The same housing carries the belt pulley at the motor end and the idler end of a linear axis: 800 a year. Measure x outward from the beam's end face, heights from the bed. The pulley shaft lies across at x = 26, height 21 mm, in two 10 x 22 x 6 mm bearings spaced by a 27 mm long pulley, 26.1 mm across its belt, with up to 1406 N toward the beam. The beam, 45 mm wide with nut slots 12 mm up its flanks, offers M4 threads at (±9.5, 23) and (±4, 17.5) mm and two 6 mm shaft ends standing out 4.5 mm at (±16.5, 28.5) mm. A motor adapter centres on the bearings' bore with three M4 on a 34 mm circle. On the side away from the motor, the frame's earth strap needs a bare M4 thread; the housing is anodised. A rubbery bumper, 21 x 7.5 mm, faces the carriage at 37.5 to 45 mm, and a guard closes the nose with M3 screws. Before bumper and guard go on, a driver must pass lengthwise at height 37.6 mm to the belt's tension screw. The load sweeps past at 48 mm.

Two bearings under 703 N each must line up, so I mill a one-piece fork from 6061-T6 and finish both seats in one pass. The 22 mm bore enters through one cheek and ends at a 17 mm lip in the other. Its depth gives the 39 mm stack of bearings and pulley 0.2 mm of play up to a snap-ring groove.

The cheeks are 8.7 mm thick and 27.6 mm apart, so the pulley slides in from the nose with 0.3 mm at each side. An 8 mm floor takes the M4 screws and has two windows for the belt.

One shaft socket is round and locates the housing. The other is a slot, which takes up the beam's tolerance. Turned round, the same part fits the other end. Both cheeks have the adapter's three M4 holes. The adapter fits only the cheek that the bore enters; the holes round the lip take the earth strap, so their threads are plugged for anodising.

The bumper's pocket is undercut for barbs and has two peg holes. A 3.4 mm hole, half sunk in the pocket's floor, lets the driver through; to tension the belt again, bumper and guard must come off. Gates in the flanks let nuts into the beam's side slots.

The part in CadQuery (millimetres):

```python
"""Housing body. A fork whose two cheeks hold both bearings and the motor adapter."""

import math
import cadquery as cq

TAP_DRILL = {3: 2.5, 4: 3.3, 5: 4.2}
CLEARANCE = {3: 3.4, 4: 4.5, 5: 5.5}
DRILL_PAST = 1.3  # drilled beyond a thread's end
LEAD_IN = 0.3
PROFILE_W = 45
SIDE_SLOT_Z = 12
END_SCREWS = [(-9.5, 23), (-4, 17.5), (4, 17.5), (9.5, 23)]  # y, z
GUIDE_Y = 16.5
GUIDE_Z = 28.5
GUIDE_SOCKET = 5
SOCKET_D, SOCKET_FLOAT = 6.1, 1  # one socket is round; the other is a slot that takes up the extrusion's tolerance
PULLEY_L = 27
BEARING_D = 22
BEARING_W = 6
RING_GROOVE_W = 1.1
BORE_RING_D = 22.7
AXIS_X, AXIS_Z = 26, 21
HOUSING_L, HOUSING_W, HOUSING_H, HOUSING_R = 50, PROFILE_W, 40, 2
SPLIT_X = 30  # the nose cap seats here, between the body's cheeks
PULLEY_PLAY = 0.3  # at each cheek, so that the pulley slides in between them
ROOM_X, ROOM_W, ROOM_D, ROOM_R = 8, PULLEY_L + 2 * PULLEY_PLAY, 28, 4.2  # the pulley's room
WINDOW_W, WINDOW_H, WINDOW_R = 24, 6, 2.2  # the belt's ways through the floor
WINDOW_ZS = [AXIS_Z + side * (ROOM_D - WINDOW_H) / 2 for side in (-1, 1)]
SEAT_W = PULLEY_L + 2 * BEARING_W
SEAT_PLAY = 0.2  # along the axis, so that lip and snap ring don't pinch the bearings
LIP_D, CHEEK_PCD, CHEEK_THREAD = 17, 34, 7.2
CHEEK_HOLES = [(AXIS_X + CHEEK_PCD / 2 * math.cos(math.radians(a)), AXIS_Z + CHEEK_PCD / 2 * math.sin(math.radians(a))) for a in (0, 120, 240)]
NUT_GATE_L, NUT_GATE_H, NUT_GATE_DEPTH, NUT_GATE_R = 10, 8, 6, 1.6  # lets nuts into the side slots
BOSS_L, BOSS_W, BOSS_Z, BOSS_R, BOSS_BLEND = 20, 27, 45, 4, 1.5
CAP_NOTCH = 7
CAP_THREAD = 6
CAP_SCREWS = [(y, z) for z in (CAP_NOTCH / 2, HOUSING_H - CAP_NOTCH / 2) for y in (-18, 18)]
NOSE_H, NOSE_R = 14, 3
RIB_GROOVE_X, RIB_GROOVE_W, RIB_GROOVE_DEPTH, RIB_GROOVE_YS = 25.5, 4, 2, (-8, 0, 8)
DRIVER_HOLE_D = 3.4  # lets a straight 2.5 mm blade through to the tension screw
BUMPER_IN = 17
BUMPER_W = 21
BUMPER_H = 7.5
BUMPER_BACK_R = 2.5
BUMPER_Z = BOSS_Z - BUMPER_H
BUMPER_PEGS, BUMPER_PEG_D, BUMPER_PEG_L = [(12, -5.5), (12, 5.5)], 3, 2
BARB_H = 1.8
BARB_OUT = 0.6
UNDERCUT_L, UNDERCUT_W, UNDERCUT_H, UNDERCUT_R = BUMPER_IN - 1, BUMPER_W + 2 * BARB_OUT + 0.4, BARB_H + 0.2, 5.5  # takes the barbs
TENSION_Z = 37.6


def thread_holes(workplane, points, size, depth):
    """Blind tapped holes below the workplane, with the tap drill's run-on."""
    return (
        workplane.pushPoints(points).circle(size / 2).extrude(-depth)
        .pushPoints(points).circle(TAP_DRILL[size] / 2).extrude(-(depth + DRILL_PAST))
    )


def tongue(length, width, height, radius, z):
    """A block from x = 0 and upwards from z, its two far corners rounded."""
    return (
        cq.Workplane("XY", origin=(0, 0, z))
        .box(length, width, height, centered=(False, True, False))
        .edges("|Z and >X").fillet(radius)
    )


def housing_section():
    return (
        cq.Workplane("XY")
        .box(HOUSING_L + 1, HOUSING_W, HOUSING_H, centered=(False, True, False))
        .edges("|X and >Z").fillet(HOUSING_R)
    )


def nose_outline():
    """The nose seen from the side, as (x, z): two 45 degree slopes to a flat tip."""
    low, high = AXIS_Z - NOSE_H / 2, AXIS_Z + NOSE_H / 2
    return [(0, 0), (HOUSING_L - low, 0), (HOUSING_L, low), (HOUSING_L, high),
            (HOUSING_L - (HOUSING_H - high), HOUSING_H), (0, HOUSING_H)]


body = (
    cq.Workplane("XZ")
    .polyline(nose_outline()).close()
    .extrude(HOUSING_W / 2, both=True)
    .edges("|Y").filter(lambda e: e.Center().x > SPLIT_X + 1).fillet(NOSE_R)
    .intersect(housing_section())
)

# Only the cheeks reach past the cap's seat
cap_space = (
    cq.Workplane("YZ", origin=(SPLIT_X, 0, 0))
    .pushPoints([(0, HOUSING_H / 2)]).rect(ROOM_W, HOUSING_H).extrude(HOUSING_L)
    .pushPoints([(0, CAP_NOTCH / 2), (0, HOUSING_H - CAP_NOTCH / 2)])
    .rect(HOUSING_W, CAP_NOTCH).extrude(HOUSING_L)
)
body = body.cut(cap_space)

# Boss with the bumper's pocket
foot = cq.selectors.BoxSelector(
    (1, -BOSS_W / 2 - 1, HOUSING_H - 0.01), (BOSS_L + 1, BOSS_W / 2 + 1, HOUSING_H + 0.01)
)
pegs = (
    cq.Workplane("XY", origin=(0, 0, BUMPER_Z))
    .pushPoints(BUMPER_PEGS).circle(BUMPER_PEG_D / 2).extrude(-2 * BUMPER_PEG_L)
)
body = (
    body.union(tongue(BOSS_L, BOSS_W, BOSS_Z - HOUSING_H, BOSS_R, HOUSING_H))
    .edges(foot).fillet(BOSS_BLEND)
    .cut(tongue(BUMPER_IN, BUMPER_W, BUMPER_H, BUMPER_BACK_R, BUMPER_Z))
    .cut(tongue(UNDERCUT_L, UNDERCUT_W, UNDERCUT_H, UNDERCUT_R, BUMPER_Z))
    .cut(pegs)
)

# The nose's grooves run out on the deck; the driver's hole opens into the middle one
rib_grooves = (
    cq.Workplane("XY", origin=(0, 0, HOUSING_H))
    .pushPoints([(SPLIT_X, y) for y in RIB_GROOVE_YS])
    .slot2D(2 * (SPLIT_X - RIB_GROOVE_X), RIB_GROOVE_W)
    .extrude(-RIB_GROOVE_DEPTH)
)
driver_hole = cq.Workplane("YZ", origin=(0, 0, TENSION_Z)).circle(DRIVER_HOLE_D / 2).extrude(SPLIT_X)
body = body.cut(rib_grooves).cut(driver_hole)

# Pulley room, belt windows, screw holes and the sockets of the guide shafts
room = (
    cq.Workplane("YZ", origin=(ROOM_X, 0, AXIS_Z))
    .rect(ROOM_W, ROOM_D).extrude(SPLIT_X)
    .edges("|X").fillet(ROOM_R)
)
windows = (
    cq.Workplane("YZ")
    .pushPoints([(0, z) for z in WINDOW_ZS])
    .rect(WINDOW_W, WINDOW_H).extrude(ROOM_X)
    .edges("|X").fillet(WINDOW_R)
)
end_holes = cq.Workplane("YZ").pushPoints(END_SCREWS).circle(CLEARANCE[4] / 2).extrude(ROOM_X)
sockets = (
    cq.Workplane("YZ")
    .pushPoints([(-GUIDE_Y, GUIDE_Z)]).circle(SOCKET_D / 2).extrude(GUIDE_SOCKET)
    .pushPoints([(GUIDE_Y, GUIDE_Z)]).slot2D(SOCKET_FLOAT + SOCKET_D, SOCKET_D).extrude(GUIDE_SOCKET)
)
body = body.cut(room).cut(windows).cut(end_holes).cut(sockets)

# One H7 bore for both bearings, through one cheek down to a lip in the other, and the snap ring's groove
seat_end = (SEAT_W + SEAT_PLAY) / 2
bore = (
    cq.Workplane("XY", origin=(AXIS_X, 0, AXIS_Z))
    .polyline([
        (0, -HOUSING_W / 2),
        (LIP_D / 2, -HOUSING_W / 2),
        (LIP_D / 2, -seat_end),
        (BEARING_D / 2, -seat_end),
        (BEARING_D / 2, seat_end),
        (BORE_RING_D / 2, seat_end),
        (BORE_RING_D / 2, seat_end + RING_GROOVE_W),
        (BEARING_D / 2, seat_end + RING_GROOVE_W),
        (BEARING_D / 2, HOUSING_W / 2 - LEAD_IN),
        (BEARING_D / 2 + LEAD_IN, HOUSING_W / 2),
        (0, HOUSING_W / 2),
    ]).close()
    .revolve(360, (0, 0, 0), (0, 1, 0))
)
body = body.cut(bore)

# Gates for the side slots' nuts
nut_gate = (
    cq.Workplane("XZ", origin=(0, -HOUSING_W / 2, SIDE_SLOT_Z))
    .rect(2 * NUT_GATE_L, NUT_GATE_H).extrude(-NUT_GATE_DEPTH)
    .edges("|Y").fillet(NUT_GATE_R)
)
body = body.cut(nut_gate).cut(nut_gate.mirror("XZ"))

cheek_threads = thread_holes(
    cq.Workplane("XZ", origin=(0, -HOUSING_W / 2, 0)), CHEEK_HOLES[1:], 4, CHEEK_THREAD
)
cheek_hole = cq.Workplane("XZ").pushPoints(CHEEK_HOLES[:1]).circle(4 / 2).extrude(HOUSING_W / 2, both=True)
cap_threads = thread_holes(cq.Workplane("YZ", origin=(SPLIT_X, 0, 0)), CAP_SCREWS, 3, CAP_THREAD)
body = (
    body.cut(cheek_threads)
    .cut(cheek_threads.mirror("XZ"))
    .cut(cheek_hole)
    .cut(cap_threads)
)

result = body
```
